On top of a robot's lid sits a low box with a lidar scanner and a touch screen. Design its base. Datum: the lid's recess floor, z = 0, with x right and y forward from the robot's centre. The recess is 216 mm wide. It is open at the rear, where its floor ends at y = -141, and runs forward to y = 74, and between x = ±63 to y = 89.7.

- Lid: screws come up through 3.4 mm holes at (±88, 55) and (±78, -108). Cables pass at (±47, -112).
- Scanner: four feet on a 41 mm radius round (0, -46), at 45° to the axes, seated at z = 8.
- Screen: 106 x 68 x 5 mm plus a 1 mm lens, centred on (0, 51). Its lead leaves the rear edge at x = 47.
- Deck plate on top, underside at z = 22, falling about 3 mm at the rear. It is open over the screen, between x = ±62 from y = 11 forward. Its lugs, 5.4 mm wide at the plate and drafted 0.7° a side, take side screws at y = 3 and -102, z = 14. It closes the front itself.
- The scanner's guard stands above a 42 to 46 mm radius, its foot at z = 14.5. Its four posts stand at 20°, 110°, 200° and 290° from the x axis.

People lift the robot by the guard, 84 N. The open lid leans on the deck's rear edge. 2,000 a year.

A shallow PC-ABS tray with 2.5 mm floor and walls suits a part that carries screws on every side and may be lifted by. The pull acts nearer the rear pair of the four screws into the lid, which takes 84 x 101 / 163 = 52 N, or 26 N each.

The walls run along both sides and the rear; the front stays open for the deck. Bosses on the floor carry the scanner at z = 8 and take the lid's screws from below, so none show there. The screen lies on the floor inside a low frame that stands 1 mm above its lens and guards the glass edge.

Counterbored holes in the side walls take the deck's screws. Two mould slides form these sides with their holes. Beside each deck lug stands a rib, which takes the lug's push and spares the screw when the open lid is pushed against its stop. The lug must meet it before the screw has used up its play in its hole, (3.4 - 2.9) / 2 = 0.25 mm. A rib that starts 2.7 mm from the screw's axis, as the lug does, comes too late: the draft of both leaves 2.85 - 2.59 = 0.26 mm between them at the screw's height, and the screw takes a share. So the ribs start at 2.55 mm, which leaves 2.70 - 2.59 = 0.11 mm. Four more ribs stop just under the guard's posts and catch them if someone presses down.

The model, in build123d:

```python
"""Riser: the base of the box on the lid. x and y are the brief's, but z is measured from the ground: the recess floor, the brief's z = 0, lies at RECESS_Z = 146.5."""

import math
from build123d import *

WALL = 2.5
BOSS_D, PILOT_D, CLEAR_D = 6.0, 2.4, 3.4  # for 2.9 thread-forming screws
ROOT_R = 0.6
RECESS_Z = 146.5
DECK_HALF, DECK_REAR, DECK_FRONT, DECK_Z, DECK_T, DECK_DROP, DECK_BEND_Y = 107, -147, 73, 171.5, 3, 4, -95
NOTCH_HALF = 62
RISER_REAR = -141
RISER_FLOOR = RECESS_Z + WALL
SIDE_SCREW_Y, SIDE_SCREW_Z = (3, -102), 160.5
RISER_SCREWS = [(88, 55), (78, -108)]
LID_CABLE = (47, -112)
SCREEN, SCREEN_Y, LENS_T = (106, 68, 5), 51, 1
TURRET_Y = -46
GUARD_R = 42
GUARD_FOOT_R = 46
GUARD_POST_AT = 20
GUARD_EAR_Z = 161
LIDAR_Z = 154.5
LIDAR_EAR_R = 41


def tan(degrees):
    return math.tan(math.radians(degrees))


def polar(r, degrees):
    return r * math.cos(math.radians(degrees)), r * math.sin(math.radians(degrees))


def outline(corners, z=0.0, grow=0.0):
    """A closed wire at height z through corners (x, y) or (x, y, radius), moved outward by grow."""
    if sum(a[0] * b[1] - b[0] * a[1] for a, b in zip(corners, corners[1:] + corners[:1])) < 0:
        corners = corners[::-1]
    spots, turns = [Vector(c[0], c[1], z) for c in corners], []
    for k, spot in enumerate(spots):
        come, go = (spot - spots[k - 1]).normalized(), (spots[(k + 1) % len(spots)] - spot).normalized()
        left = math.copysign(1, come.cross(go).Z)
        half = math.acos(max(-1, min(1, come.dot(go)))) / 2
        out = Vector(come.Y + go.Y, -come.X - go.X, 0).normalized()
        tip = spot + out * (grow / math.cos(half))
        r = max(corners[k][2] + left * grow, 0.2) if len(corners[k]) > 2 and corners[k][2] else 0
        turns.append((tip - come * r * math.tan(half), tip - out * left * r * (1 / math.cos(half) - 1), tip + go * r * math.tan(half), r))
    edges = []
    for (start, middle, end, r), following in zip(turns, turns[1:] + turns[:1]):
        edges += [Edge.make_three_point_arc(start, middle, end)] if r else []
        edges += [Edge.make_line(end, following[0])] if (following[0] - end).length > 1e-4 else []
    return Wire(edges)


def rect(x0, x1, y0, y1, r=0):
    return [(x0, y0, r), (x1, y0, r), (x1, y1, r), (x0, y1, r)]


def centred(w, h, r=0, x=0, y=0):
    return rect(x - w / 2, x + w / 2, y - h / 2, y + h / 2, r)


def both(half):
    """The whole of a symmetric outline from its right half."""
    return half + [(-c[0], *c[1:]) for c in half[::-1] if c[0]]


def pairs(spots):
    """Each spot and its mirror image on the left."""
    return [(side * s[0], *s[1:]) for s in spots for side in (1, -1)]


def taper(corners, root, tip, draft=0.7, grow=0.0):
    """The outline drawn from height root to tip, narrowing by draft."""
    if not draft:
        return Solid.extrude(Face(outline(corners, root, grow)), (0, 0, tip - root))
    return Solid.make_loft([outline(corners, root, grow), outline(corners, tip, grow - abs(tip - root) * tan(draft))], True)


def prism(corners, z0, z1, grow=0.0):
    return taper(corners, z0, z1, 0, grow)


def along_x(corners, root, tip, draft=0.0, grow=0.0):
    """An outline in y and z, drawn along x."""
    return Plane.YZ * taper(corners, root, tip, draft, grow)


def peg(root, tip, d, draft=0.7):
    """A round boss or core pin from root to tip, d across at its tip."""
    way = Vector(tip) - Vector(root)
    plane = Plane(root, z_dir=way)
    return Solid.make_cone(d / 2 + way.length * tan(draft), d / 2, way.length, plane) if draft else Solid.make_cylinder(d / 2, way.length, plane)


def boss(x, y, root, tip, d=BOSS_D, draft=0.7):
    return peg((x, y, root), (x, y, tip), d, draft)


def bore(x, y, z0, z1, d):
    return boss(x, y, z0, z1, d, 0)


def turned(corners):
    """An outline in radius and height, turned about z."""
    return Solid.revolve(Plane.XZ * Face(outline(corners)), 360, Axis.Z)


def mirrored(shapes):
    """The shapes and their mirror images on the left."""
    return [s for shape in shapes for s in (shape, shape.mirror(Plane.YZ))]


def inside_corners(part):
    """The edges at which two faces of the part meet in a sharp inside corner."""
    first, corners = {}, ShapeList()
    for face in part.faces():
        for edge in face.edges():
            if edge not in first:
                first[edge] = face
            elif edge.length > 1e-3 and face.normal_at(edge @ 0.5).cross(first[edge].normal_at(edge @ 0.5)).dot(edge % 0.5) < -0.3:
                corners.append(edge)
    return corners


def facing(spot, way=(0, 0, 1)):
    """The place of a screw whose head bears at spot and looks that way."""
    return Plane(spot, z_dir=way).location


def under_deck(depth):
    """All that lies more than depth under the deck's top, which falls toward the rear."""
    slope = DECK_DROP / (DECK_BEND_Y - 20 - DECK_REAR)
    return along_x([(-170, 120), (120, 120), (120, DECK_Z), (DECK_BEND_Y - 20, DECK_Z, 300), (-170, DECK_Z - slope * (DECK_BEND_Y - 20 + 170))], -130, 130, 0, -depth)


def riser_form(inset):
    return taper(rect(-DECK_HALF, DECK_HALF, RISER_REAR, 140, 0 if inset else 2.6), 175 + inset, RECESS_Z + inset, 0.7, -inset)


def side_screws():
    return pairs([(DECK_HALF - 1.2, y, SIDE_SCREW_Z) for y in SIDE_SCREW_Y])


def lidar_screws():
    return [(polar(LIDAR_EAR_R, a)[0], TURRET_Y + polar(LIDAR_EAR_R, a)[1]) for a in range(45, 360, 90)]


def riser_plan():
    return both([(130, -170), (130, DECK_FRONT), (NOTCH_HALF, DECK_FRONT), (NOTCH_HALF, SCREEN_Y + SCREEN[1] / 2 + 3.5, 2)])


def riser_pins(reach):
    """The counterbored holes in the riser's sides."""
    return [facing(spot, (spot[0], 0, 0)) * turned([(0, -2), (CLEAR_D / 2, -2), (CLEAR_D / 2, 0), (3.6, 0), (3.6 + reach * tan(1), reach), (0, reach)]) for spot in side_screws()]


screen = centred(SCREEN[0], SCREEN[1], 1, y=SCREEN_Y)
rim_z = RISER_FLOOR + SCREEN[2] + LENS_T + 1
with BuildPart() as riser:
    add(riser_form(0))
    add(riser_form(WALL), mode=Mode.SUBTRACT)
    fillet(inside_corners(riser.part), 1)
    add(taper(screen, RISER_FLOOR - 1, rim_z, 2, 2.9) - taper(screen, RISER_FLOOR - 2, rim_z + 1, -1, 0.2))
    add(taper(centred(8, 8, 0, LID_CABLE[0], SCREEN_Y - SCREEN[1] / 2 - 1), rim_z + 1, RISER_FLOOR, 2), mode=Mode.SUBTRACT)
    add([boss(x, y, RISER_FLOOR - 1, LIDAR_Z) for x, y in lidar_screws()] + [boss(x, y, RISER_FLOOR - 1, RISER_FLOOR + 6) for x, y in pairs(RISER_SCREWS)])
    add([Pos(0, TURRET_Y, 0) * taper(rect(GUARD_R - 2, GUARD_FOOT_R + 0.5, -1, 1), RISER_FLOOR - 1, GUARD_EAR_Z - 0.1).rotate(Axis.Z, GUARD_POST_AT + 90 * k) for k in range(4)])  # props under the guard's posts
    fillet(inside_corners(riser.part), ROOT_R)
    add(under_deck(DECK_T), mode=Mode.INTERSECT)
    add(taper(riser_plan(), RECESS_Z, 180, 0.7), mode=Mode.INTERSECT)
    # When the open lid is pushed against its stop, the deck's four lugs bear on these ribs and not on their screws: the gap is 0.11, and the screws have 0.25 of play
    add(mirrored([taper(rect(DECK_HALF - WALL - 7, DECK_HALF - 1.5, y + 2.55, y + 4.85), RISER_FLOOR - 1, DECK_Z - DECK_T - 1.5) for y in SIDE_SCREW_Y]))
    add([bore(x, y, RECESS_Z - 1, 160, PILOT_D) for x, y in lidar_screws() + pairs(RISER_SCREWS)], mode=Mode.SUBTRACT)
    add([prism(centred(10, 26, 4.9, x, y), RECESS_Z - 1, RISER_FLOOR + 1) for x, y in pairs([LID_CABLE])], mode=Mode.SUBTRACT)
    add(riser_pins(3), mode=Mode.SUBTRACT)

result = riser.part
```
